- Links a syringe's piston with the carriage that drives it up and down.
- Datum: centre of the joint in the carriage; heights run upward.
- Carriage: a round pocket, 6.05 mm across, open to the front. From it a 3.5 mm wide slot leads up to the carriage's ledge at 4.5. The rod enters from the front, and a set screw then bears on it from the left, 3 mm from the centre.
- Piston head: 4 mm bore, 8.3 deep, its lower face at 33.9; fitted for good.
- The piston must be able to line up with its glass while the joint is being fitted.
- Load: 80 N in work, 132 at a stall, in push; less in pull.
- Reagent may drip on it.
- 1,000 a year.

A ball in the carriage's pocket lets the rod tilt until the piston lies true in its glass, and then the set screw locks it. The ball is 6 mm, with 0.05 mm of play. Above it a 3 mm neck passes the slot with 0.25 mm on each side, and the ball's shoulders take the pull.

The neck is the weakest section: 132 / 7.07 = 19 MPa at a stall. It ends 8 mm above the ball's centre, well past the ledge, where the rod is 4.8 mm.

The upper end is 4.03 mm and 8 mm long, knurled and pressed into the head. The rod's shoulder at 33.9 mm sets the piston's height.

Dripping reagent calls for stainless 303. It is all one turning job: the bar runs against a centre, and the blade cuts the neck and the ball and parts it off. That leaves a 2 mm flat under the ball; in push, the ball bears beside it.

CAD program (FreeCAD, mm):

```python
"""Plunger rod."""

import math
import FreeCAD as App
import Part
from FreeCAD import Vector

LEAD_IN = 0.3
CENTRE_D = 1.6
CAR_FOOT = 16.3
BALL_D = 6
BALL_RISE = 4.8
PISTON_TOP = 64.5
TIP_H = 7
HEAD_T = 2.5
BALL_Z, HEAD_FOOT = CAR_FOOT + BALL_RISE, PISTON_TOP - TIP_H - HEAD_T
ROD_D, ROD_NECK_D, ROD_NECK_L = 4.8, 3, 8
ROD_END_D, ROD_END_L, ROD_PRESS, BALL_FLAT_D = 4, 8, 0.03, 2

ROD_SHOULDER, ROD_END_R, BALL_FOOT = HEAD_FOOT - BALL_Z, (ROD_END_D + ROD_PRESS) / 2, -math.sqrt(BALL_D ** 2 - BALL_FLAT_D ** 2) / 2
PLUNGER_ROD = [(0, 0), (ROD_NECK_D / 2, 0), (ROD_NECK_D / 2, ROD_NECK_L - 0.5), (ROD_D / 2, ROD_NECK_L), (ROD_D / 2, ROD_SHOULDER),
               (ROD_END_R, ROD_SHOULDER), (ROD_END_R, ROD_SHOULDER + ROD_END_L - LEAD_IN),
               (ROD_END_R - LEAD_IN, ROD_SHOULDER + ROD_END_L), (CENTRE_D / 2, ROD_SHOULDER + ROD_END_L),
               (0, ROD_SHOULDER + ROD_END_L - CENTRE_D / 2)]

section = Part.Face(Part.makePolygon([Vector(r, 0, z) for r, z in PLUNGER_ROD + PLUNGER_ROD[:1]]))
rod = section.revolve(Vector(0, 0, 0), Vector(0, 0, 1), 360)

# the ball, with a flat at its foot
foot_angle = math.degrees(math.asin(BALL_FOOT / (BALL_D / 2)))
ball = Part.makeSphere(BALL_D / 2, Vector(0, 0, 0), Vector(0, 0, 1), foot_angle, 90, 360)

result = rod.fuse(ball).removeSplitter()
Part.show(result)
```
